- One of two side plates that join a drone's tilt shaft to the plate under its motor.
- Shaft end: a square of 3.15 mm across flats, from 16.4 to 20.4 mm out from the nacelle's middle, with an M2 thread in its end. A spacer on the shaft stops the cheek at 16.6 mm. The joint must have no play once tightened.
- Motor plate: 4 mm thick, 24 to 28 mm above the shaft's axis, with M2 threads in its edge, 5 mm to each side of the centre line.
- Each cheek passes 0.35 N m of tilting torque and half of the 17 N thrust; the motor's own torque reaches 0.25 N m.
- It swings in the open air beside the nacelle; every gram on the tilting part counts.
- 6,000 a year.

The part is flat and lightly loaded, so it is laser-cut from 6061-T6 plate, with no die to pay for. The holes are drilled in a jig and the square is broached, because that fit drives the tilt. Tumbling and black anodising finish it.

The thickness of 4 mm comes from the shaft. The cheek then ends at 20.6 mm, 0.2 mm beyond the square, so the end screw's washer bears on the cheek and clamps it. The 3.2 mm hole slides on by hand, with 0.05 mm of play. The screw alone wouldn't take that up: it pulls along the shaft and doesn't close the gap round the square. Its friction on the spacer holds about 900 N × 0.15 × 2.4 mm = 0.32 N m, less than the 0.35 N m of tilting torque, so a dry cheek could slip and rock by about 1° each way.

The square is therefore set in high-strength retaining compound, which fills the gap. On the shaft's four flats, each 2.4 × 3.8 mm and 1.6 mm from the axis, the whole torque shears it with 350 / (4 × 2.4 × 3.8 × 1.6) = 6 MPa. Such a compound holds about 25 MPa on steel, and still about 12 MPa if the anodised face halves that. Anodised aluminium and stainless steel hardly start its cure, so the shaft's square is wiped with activator first. The compound goes sparingly into the cheek's hole, so that sliding the cheek on pushes the surplus outward; none may reach the bearing. The motor plate is screwed on and the end screws are tightened before it cures, so that both cheeks set in line. After that a cheek comes off only with strong heat, so a worn bearing is replaced together with shaft and cheeks.

The outline is a 15 mm round about the axis that widens to 18 mm at the top, where two 2.2 mm holes take the plate's screws at half its thickness. A window of 8 × 14.5 mm between shaft and plate saves 1.1 g and leaves a strip of about 4 mm on each side.

The part in build123d (millimetres):

```python
"""Cheek."""

from build123d import *

M2_CLEAR_D = 2.2
CHEEK_SQUARE = 3.2  # slides over the shaft's 3.15; retaining compound fills the gap
CHEEK_T = 4
CHEEK_D = 15
CHEEK_W = 18
PLATE_Z, PLATE_T, CHEEK_SCREW_Y, CHEEK_WINDOW = 24, 4, 5, (8, 6.5, 21)  # window: width, from, to
CUT = Mode.SUBTRACT


def at_z(z):
    """Sketch plane (x, y); a positive depth goes up."""
    return Plane.XY.offset(z)


def poly(plane, points, r=0):
    with BuildSketch(plane) as sketch:
        Polygon(*points, align=None)
        if r:
            fillet(sketch.vertices(), r)
    return sketch.sketch


def rect(plane, u0, u1, v0, v1, r=0):
    return poly(plane, [(u0, v0), (u1, v0), (u1, v1), (u0, v1)], r)


def patch(plane, u, v, w, h, r=0):
    return rect(plane, u - w / 2, u + w / 2, v - h / 2, v + h / 2, r)


def discs(plane, d, *centres):
    with BuildSketch(plane) as sketch:
        with Locations(*(centres or [(0, 0)])):
            Circle(d / 2)
    return sketch.sketch


CHEEK_SCREWS = [(y, PLATE_Z + PLATE_T / 2) for y in (-CHEEK_SCREW_Y, CHEEK_SCREW_Y)]


def cheek_outline():
    """Flat, with y up from the tilt axis."""
    top = PLATE_Z + PLATE_T + 1.5
    with BuildSketch() as outline:
        with BuildLine():
            CenterArc((0, 0), CHEEK_D / 2, 180, 180)
            Polyline((CHEEK_D / 2, 0), (CHEEK_W / 2, top), (-CHEEK_W / 2, top), (-CHEEK_D / 2, 0))
        make_face()
        fillet(outline.vertices().group_by(Axis.Y)[-1], 3)
        width, low, high = CHEEK_WINDOW
        with Locations((0, (low + high) / 2)):
            SlotOverall(high - low, width, rotation=90, mode=CUT)
    return outline.sketch


with BuildPart() as part:
    extrude(cheek_outline(), amount=CHEEK_T)
    extrude(patch(at_z(0), 0, 0, CHEEK_SQUARE, CHEEK_SQUARE), amount=CHEEK_T, mode=CUT)
    extrude(discs(at_z(0), M2_CLEAR_D, *CHEEK_SCREWS), amount=CHEEK_T, mode=CUT)

result = part.part
```
